This closes one end of the worm's bore in the gearbox that aims a fire monitor. It also holds the worm's end bearing in place.

Zero is the flat end of the housing. The worm's axis lies 19 mm from its top, bottom and outer edges, and the two outer corners are rounded at 5 mm. Round the axis are four M3 threads on a 43 mm circle, on the diagonals. The bearing, 28 mm outside, stands 2 mm out of the housing. A shim ring 20 x 28 x 0.5 mm goes against it, and the pair needs 0.1 mm of end play. The worm's 15 mm shaft passes through to the outside, as far as 13 mm, so a shaft seal 15 x 26 x 7 is required.

At peak torque the worm pushes outward with 1.1 kN through bearing and shim. There is grease inside and hose water outside. Flange sealant closes the joint between cap and housing. We make 40 a year.

The cap has three jobs on one axis: centre on the bearing, take its thrust, and hold the seal. So all its bores are milled in one set-up, from 6061-T6 bar, and the piece is then anodised.

- The first bore is 28.05 mm and 2.6 deep: 2 for the bearing, 0.5 for the shim and 0.1 for play. It fits over the bearing, which centres the cap without a separate spigot.
- The second is 26 mm and goes to 10 mm depth, for the pressed-in seal. The seal's rubber case is about 0.2 mm larger than the bore, and a sharp edge would shave it on the way in. So the bore starts with a chamfer 0.7 mm long at 20° to the axis, which opens it to 26.5 mm. The step between the two bores carries the shim: 1.1 kN on the 64 mm² that the chamfer leaves is 17 MPa, which is little for 6061-T6.
- A 17 mm hole clears the shaft and leaves a 2 mm floor behind the seal.

Together that makes 12 mm of thickness. The outline is a 38 mm square with 5 mm corners, flush with the housing's three edges, so nothing stands out. Four 3.4 mm holes take the M3 screws, each loaded with about 280 N by the thrust.

The part in build123d (millimetres):

```python
"""Worm end cap."""

import math
from build123d import *

CLEAR = {3: 3.4, 4: 4.5, 5: 5.5, 6: 6.6, 8: 9, 10: 11, 12: 12.5}  # clearance holes


def polar(r, angle):
    return (r * math.cos(math.radians(angle)), r * math.sin(math.radians(angle)))


def circle_of(pcd, count, start=0):
    return [polar(pcd / 2, start + 360 * k / count) for k in range(count)]


WORM_BEARING = (15, 28, 7, 19.2)  # 6902
FLOAT = 0.1  # end play at each shoulder of a bearing pair
SWIVEL_D = 100
BARREL, BARREL_R, BARREL_BOLTS = 38, 5, circle_of(43, 4, 45)
WORM_BEARING_AT = 45
WORM_SEAL, WORM_SHIM = (15, 26, 7), (20, 28, 0.5)  # the shim is chosen to leave the worm its end play
END_CAP_T = 12
BEARING_OUT = WORM_BEARING_AT + WORM_BEARING[2] - SWIVEL_D / 2  # the worm's bearing stands out of the housing and centres the cap
WORM_SEAL_FLOOR = END_CAP_T - 2
SEAL_LEAD, SEAL_LEAD_ANGLE = 0.7, 20  # the seal bore's lead-in: length, slope to the axis
END_CAP_BORES = [(WORM_BEARING[1] + 0.05, BEARING_OUT + WORM_SHIM[2] + FLOAT), (WORM_SEAL[1], WORM_SEAL_FLOOR), (WORM_BEARING[0] + 2, END_CAP_T)]

with BuildPart() as cap:
    with BuildSketch():
        RectangleRounded(BARREL, BARREL, BARREL_R)
    extrude(amount=END_CAP_T)
    for d, depth in END_CAP_BORES:
        Hole(d / 2, depth)
    with Locations((0, 0, END_CAP_BORES[0][1])):  # spares the seal's rubber case
        Cone(WORM_SEAL[1] / 2 + SEAL_LEAD * math.tan(math.radians(SEAL_LEAD_ANGLE)), WORM_SEAL[1] / 2, SEAL_LEAD,
             align=(Align.CENTER, Align.CENTER, Align.MIN), mode=Mode.SUBTRACT)
    with Locations(*BARREL_BOLTS):
        Hole(CLEAR[3] / 2)

result = cap.part
```
